The left half of a robot's base cover has a wheel opening cut into a 3 mm formed shell. Its edge is floppy, and fingers could reach past the tyre into the base. One liner per robot, 100 a year, should cure both.

Datum: the wheel's axis; x forward, z up, y from the robot's centre plane.
- Opening: radius 116 round the axis, with straight sides at x = ±116 below it. The shell ends at z = −22.
- The shell's outer face lies at y ≈ 248 by the axis and ≈ 234 at the opening's top.
- Tyre: 200 diameter, 50 wide, middle at y = 238, with 0.5 of side play each way. Its shoulders are rounded: beyond radius 92 it is under 47 wide. From rest it moves 7 up with 7 back, or 5 down with 4 forward.
- Six 2.9 mm tapping screws come through the shell at (x, z) = (−78, 107), (66, 108), (125, −6), (147, −6), (136, 53), (113, 53).
- The cover slides off sideways over the wheel with the liner attached.
- Wet shoes and mops splash it.

The liner must hug a doubly curved shell and turn inward round a wheel. At 100 a year I print it in black PETG, which stands water and needs no paint.

A 12 mm wide flange, about 2.3 mm thick, lies behind the opening's edge with 0.1 mm of play and widens into ears at the screws. From it a 2.4 mm wall runs inward at radius 117. Together they make an angle section, which is what stiffens the floppy edge. The tyre at its highest still clears it by nearly 8 mm.

At y = 210 the wall ends in a lip that closes in to radius 102. It covers most of the gap through which fingers could reach, yet passes the standing tyre with 2 mm all round when the cover slides off. The lip ends at y = 212.4, just inboard of the tyre, so the wheel can rise beside it: only the tyre's rounded shoulder passes the lip, 1.6 mm away with the side play taken up.

The screws bite into 8 mm bosses with 2.3 mm pilot holes. The liner runs round the whole opening and stops 2 mm above the shell's rim, in front and behind. If it ended 87 mm behind the axis, 106 mm of the edge would stay floppy, and the 16 mm gap beside the tyre would let fingers into the base there.

With the six screws alone, the rear leg would hang free for over 120 mm below the screw at (−78, 107). So it has a seventh screw, with its own ear and boss, at (−125, −6). I ask the shell's designer for a 3.4 mm hole there. The liner is 288 mm long, which a 300 mm printer bed takes.

CAD program (FreeCAD, mm):

```python
"""Left arch liner. X forward, Y from the robot's centre plane, Z up from the floor: the wheel's axis lies at z = 100."""

import FreeCAD as App
import Part
from FreeCAD import Vector
from math import acos, atan2, cos, hypot, pi, sin

WHEEL_D = 200
FORMED_WALL = 3
PRINTED_WALL = 2.4
GLUE_GAP = 0.1
BASE_RIM_Z = 78
BASE = [(60, -226, 301, 250, 3, 2.3), (95, -223, 298, 248, 3, 2.3), (150, -218, 291, 244, 3, 2.25, 0, 0, 0, -28),
        (205, -210, 278, 238, 3, 2.17, -15, 0, 0, -60), (248, -204, 262, 217, 3.1, 2.15, -35, 0, 6, -82), (280, -198, 247, 188, 3.4, 2.1, -60, 0, 2, -97),
        (286, -188, 235, 170, 3.4, 2.1, -70, 0, -2, -96), (275, -174, 220, 152, 3.2, 2.1, -65, 0, 5, -79), (273, -158, 196, 132, 2.8, 2.1, -45, 0, 7, -52),
        (280, -140, 170, 112, 2.6, 2.1, -25, 0, 1, -32), (282, -110, 140, 90, 2.4, 2.1, -15, 0, 0, -22), (282, -60, 60, 50, 2, 2, 0, 0, 0, -4), (282, -20, 20, 20, 2, 2)]
ARCH_R = 116
ARCH_SCREWS = [(-125, 94), (-78, 207), (66, 208), (125, 94), (147, 94), (136, 153), (113, 153)]  # x, z; the first holds the rear leg
LINER_Y, LINER_FLANGE, LINER_LIP = 210, 13, 14


def even(rows, count):
    """Rows at even steps, on curves through the given ones that never overshoot."""
    rows = [(*r, 0, 0, 0, 0)[:10] for r in rows]
    steps = [hypot(b[0] - a[0], max(abs(v - u) for u, v in zip(a[1:4], b[1:4]))) for a, b in zip(rows, rows[1:])]
    rates = [[(v - u) / h for u, v in zip(a, b)] for a, b, h in zip(rows, rows[1:], steps)]
    slopes = [rates[0], *([2 * p * q / (p + q) if p * q > 0 else 0 for p, q in zip(a, b)] for a, b in zip(rates, rates[1:])), rates[-1]]
    for i in range(count):
        s, k = i * sum(steps) / (count - 1), 0
        while k < len(steps) - 1 and s > steps[k]:
            s, k = s - steps[k], k + 1
        t, h = s / steps[k], steps[k]
        yield [(1 + 2 * t) * (1 - t) ** 2 * a + t * (1 - t) ** 2 * h * p + t * t * (3 - 2 * t) * b + t * t * (t - 1) * h * q
               for a, b, p, q in zip(rows[k], rows[k + 1], slopes[k], slopes[k + 1])]


def section(row, around):
    """The points of one row's outline, starting at the back."""
    z, back, front, half, n_back, n_front, widest, middle, rise_back, rise_front = row
    for k in range(around):
        c, s = -cos(2 * pi * k / around), -sin(2 * pi * k / around)
        n, depth, rise = (n_front, front - widest, rise_front) if c > 0 else (n_back, widest - back, rise_back)
        r = ((c * c) ** (n / 2) + (s * s) ** (n / 2)) ** (-1 / n)
        yield Vector(widest + depth * r * c, middle + half * r * s, z + rise * (r * c) ** 2)


def base_body(wall=0.0, count=40, around=32):
    """A smooth solid through the rows of BASE. With wall: the room inside it, which runs past the open bottom."""
    rings = [list(section(row, around)) for row in even(BASE, count)]
    if wall:
        def normal(i, k):
            along = rings[i][(k + 1) % around] - rings[i][k - 1]
            return along.cross(rings[min(i + 1, count - 1)][k] - rings[max(i - 1, 0)][k]).normalize()

        rings = [[p - normal(i, k) * wall for k, p in enumerate(ring)] for i, ring in enumerate(rings)]
        z = BASE[0][0] - 1
        rings[0] = [p + (p - q) * ((z - p.z) / (p.z - q.z)) for p, q in zip(rings[0], rings[1])]
        z = sum(p.z for p in rings[-1]) / around
        rings[-1] = [Vector(p.x, p.y, z) for p in rings[-1]]
    wires = []
    for ring in rings:
        curve = Part.BSplineCurve()
        curve.interpolate(Points=ring, PeriodicFlag=True, Parameters=[float(k) for k in range(around + 1)])
        wires.append(Part.Wire([curve.toShape()]))
    return Part.makeLoft(wires, True, False, False, 8)


Y = Vector(0, 1, 0)


def prism(sketch, start, end):
    """A profile in the XZ plane, extruded from y = start to y = end."""
    return sketch.translated(Y * start).extrude(Y * (end - start))


def disc(d, x=0, z=0):
    return Part.Face(Part.Wire([Part.makeCircle(d / 2, Vector(x, 0, z), Y)]))


def lobes(*rounds):
    """The outline that a band takes round circles (x, z, r), listed anticlockwise."""
    spans = list(zip(rounds, rounds[1:] + rounds[:1]))
    ways = [atan2(b[1] - a[1], b[0] - a[0]) - acos((a[2] - b[2]) / hypot(b[0] - a[0], b[1] - a[1])) for a, b in spans]

    def on(c, w):
        return Vector(c[0] + c[2] * cos(w), 0, c[1] + c[2] * sin(w))

    edges = []
    for (a, b), way, before in zip(spans, ways, ways[-1:] + ways):
        edges += [Part.Arc(on(a, before), on(a, before + (way - before) % (2 * pi) / 2), on(a, way)).toShape(),
                  Part.makeLine(on(a, way), on(b, way))]
    return Part.Face(Part.Wire(edges))


def spot(solid, start, way):
    """Where a line from inside leaves a body, and the outward normal there."""
    inside = Part.makeLine(start, start + way * 400).common(solid)
    at = max((v.Point for v in inside.Vertexes), key=lambda p: p.dot(way))
    side = max(solid.Faces, key=lambda f: f.Area)
    return at, side.normalAt(*side.Surface.parameter(at))


def arch(grow=0.0):
    return lobes((10 - ARCH_R, 70, 10 + grow), (ARCH_R - 10, 70, 10 + grow), (0, WHEEL_D / 2, ARCH_R + grow))


def arch_screws():
    solid = base_body()
    return [spot(solid, Vector(x, 0, z), Y) for x, z in ARCH_SCREWS]


def make_left_arch_liner():
    """It stiffens the cut edge of the wheel arch, and comes off over the tyre with its half of the cover. Its lip keeps fingers out of the base."""
    screws = arch_screws()
    ears = [disc(16, *at) for at in ARCH_SCREWS[:3]] + [lobes(*((x, z, 8) for x, z in ARCH_SCREWS[3:]))]
    p = prism(arch(LINER_FLANGE), 200, 260).fuse([prism(ear, 200, 260) for ear in ears])
    p = p.cut(base_body(FORMED_WALL + PRINTED_WALL))
    bosses = [Part.makeCylinder(8 / 2, 12, at, out * -1) for at, out in screws]
    p = p.fuse([prism(arch(1 + PRINTED_WALL), LINER_Y, 260)] + bosses)
    p = p.cut(prism(arch(1), 190, 270))
    opening = lobes(*((0, z, ARCH_R - LINER_LIP) for z in (50, WHEEL_D / 2)))
    lip = prism(arch(2), LINER_Y, LINER_Y + PRINTED_WALL).cut(prism(opening, LINER_Y - 1, LINER_Y + PRINTED_WALL + 1))
    p = p.fuse(lip)
    p = p.common(base_body(FORMED_WALL).translated(Vector(0, -GLUE_GAP, 0)))
    p = p.common(Part.makeBox(400, 300, 300 - (BASE_RIM_Z + 2), Vector(-200, 0, BASE_RIM_Z + 2)))
    p = p.cut([Part.makeCylinder(2.3 / 2, 13, at, out * -1) for at, out in screws])
    return p.removeSplitter()


result = make_left_arch_liner()
Part.show(result)
```
